In a micro servo's gear train, one compound gear turns freely on a fixed 1 mm steel pin and passes the torque to the output wheel. Heights count from the top of the gear below it on the same pin. Its driver, 6.0 mm away, is a 9-tooth pinion of module 0.3, 25°, shifted outward by 0.35 module, from -0.15 to 2.25 mm. On that same axis, from 2.35 to 6.25 mm, is the output wheel it must drive: 23 teeth, module 0.4, 25°, shifted inward by 0.3 module. A ceiling at 6.45 mm closes the stack, and the walls leave a 10.3 mm circle up to 2.9 mm and a 4.1 mm one above. A jammed output puts 30 N on the last mesh, at up to 55 °C; normal speed is about 330 rpm. Yearly need: 300,000.

The neighbours settle the teeth: 31 of module 0.3 on the wheel and 7 of module 0.4 on the pinion. What remains is to carry 30 N on plastic teeth.

Both gears are one moulding in glass-filled nylon, so no joint between them has to hold the torque. The pinion is 4.35 mm long and covers the output wheel's full 3.9 mm face. The wheel sees less force and is 1.8 mm wide, which keeps it 0.3 mm under the output wheel. I estimate 70 to 80 MPa at the pinion's roots in a stall. The material breaks near 80 MPa at 55 °C, so a hot jam has to be tested.

The bore is 1.02 mm, reamed after moulding, and leaves 0.5 mm of wall under the pinion's roots. A collar 1.8 mm across and 0.2 mm high takes the thrust at a small radius and keeps the wheel's face off the gear below.

The part in build123d (millimetres):

```python
"""Third gear."""

import math
from build123d import *

LEAD_IN, FINE_LEAD_IN = 0.3, 0.2  # at the mouths of seats; the fine one where a bearing is short
STAGES = [(0.2, 9, 47, 20, 0.5), (0.25, 9, 39, 20, 0.5), (0.3, 9, 31, 25, 0.35), (0.4, 7, 23, 25, 0.3)]
PINION_ADDENDUM, PINION_DEDENDUM, WHEEL_ADDENDUM, WHEEL_DEDENDUM = 0.9, 1.27, 1.1, 1.12  # in modules
THINNING = 0.02  # of each tooth, for backlash
THRUST_WALL, THRUST_H, RUNNING_PLAY = 0.4, 0.2, 0.02
THIRD_GEAR = (18.4, 1.8, 4.35)
PIN_D = 1
ON_BASE = (Align.CENTER, Align.CENTER, Align.MIN)


def level(z):
    return Plane.XY.offset(z)


def polar(radius, degrees):
    return radius * math.cos(math.radians(degrees)), radius * math.sin(math.radians(degrees))


def lead_in(d, size=LEAD_IN):
    """The chamfer at the lower mouth of a bore."""
    with BuildPart() as mouth:
        Cone(d / 2 + size, d / 2 - 0.05, size + 0.05, align=ON_BASE)
    return mouth.part


def involute_gear(module, teeth, pressure_angle, shift, addendum, dedendum, first_tooth):
    """Outline of a spur gear with fully rounded roots, its first tooth at that angle."""
    pressure = math.radians(pressure_angle)
    pitch_r = module * teeth / 2
    base_r = pitch_r * math.cos(pressure)
    tip_r, root_r = pitch_r + module * (addendum + shift), pitch_r - module * (dedendum - shift)
    thickness = module * (math.pi / 2 + 2 * shift * math.tan(pressure)) - THINNING
    at_base = thickness / (2 * pitch_r) + math.tan(pressure) - pressure
    gap = math.pi / teeth - at_base
    # The root's arc is tangent to the involute; where it lies deeper, the flank runs on radially to meet it.
    root_under = lambda roll: base_r * ((1 - math.sin(gap + roll)) / math.cos(gap + roll) + roll)
    first_roll = min((k / 1000 for k in range(500)), key=lambda roll: abs(root_under(roll) - root_r))
    last_roll = math.sqrt((tip_r / base_r) ** 2 - 1)
    rolls = [math.sqrt(first_roll**2 + (last_roll**2 - first_roll**2) * k / 6) for k in range(7)]
    flank = [(base_r * math.hypot(1, roll), math.degrees(at_base - roll + math.atan(roll))) for roll in rolls]
    foot_r, foot_angle = flank[0]
    radial_r = root_r * math.cos(gap) / (1 - math.sin(gap))
    radial = radial_r < base_r - module / 20
    step = 360 / teeth
    with BuildSketch() as gear:
        with BuildLine():
            for k in range(teeth):
                middle = first_tooth + k * step
                rising = [polar(r, middle - a) for r, a in flank]
                falling = [polar(r, middle + a) for r, a in flank]
                foot, next_foot = (polar(radial_r if radial else foot_r, middle + a) for a in (foot_angle, step - foot_angle))
                Spline(rising)
                ThreePointArc(rising[-1], polar(tip_r, middle), falling[-1])
                Spline(falling)
                ThreePointArc(foot, polar(root_r, middle + step / 2), next_foot)
                if radial:
                    Line(falling[0], foot)
                    Line(next_foot, polar(base_r, middle + step - foot_angle))
        make_face()
    return gear.sketch


def pinion_outline(stage):
    """A tooth points along +x."""
    module, teeth, _, pressure_angle, shift = STAGES[stage]
    return involute_gear(module, teeth, pressure_angle, shift, PINION_ADDENDUM, PINION_DEDENDUM, 0)


def wheel_outline(stage):
    """A gap points along +x."""
    module, _, teeth, pressure_angle, shift = STAGES[stage]
    return involute_gear(module, teeth, pressure_angle, -shift, WHEEL_ADDENDUM, WHEEL_DEDENDUM, 180 / teeth)


stage = 2
sizes = THIRD_GEAR
shaft_d = PIN_D

_, width, length = sizes
with BuildPart() as gear:
    Cylinder(shaft_d / 2 + THRUST_WALL, THRUST_H, align=ON_BASE)
    extrude(level(THRUST_H) * wheel_outline(stage), amount=width)
    extrude(level(THRUST_H + width) * pinion_outline(stage + 1), amount=length)
    Hole((shaft_d + RUNNING_PLAY) / 2)
    add(lead_in(shaft_d + RUNNING_PLAY, FINE_LEAD_IN), mode=Mode.SUBTRACT)

result = gear.part
```
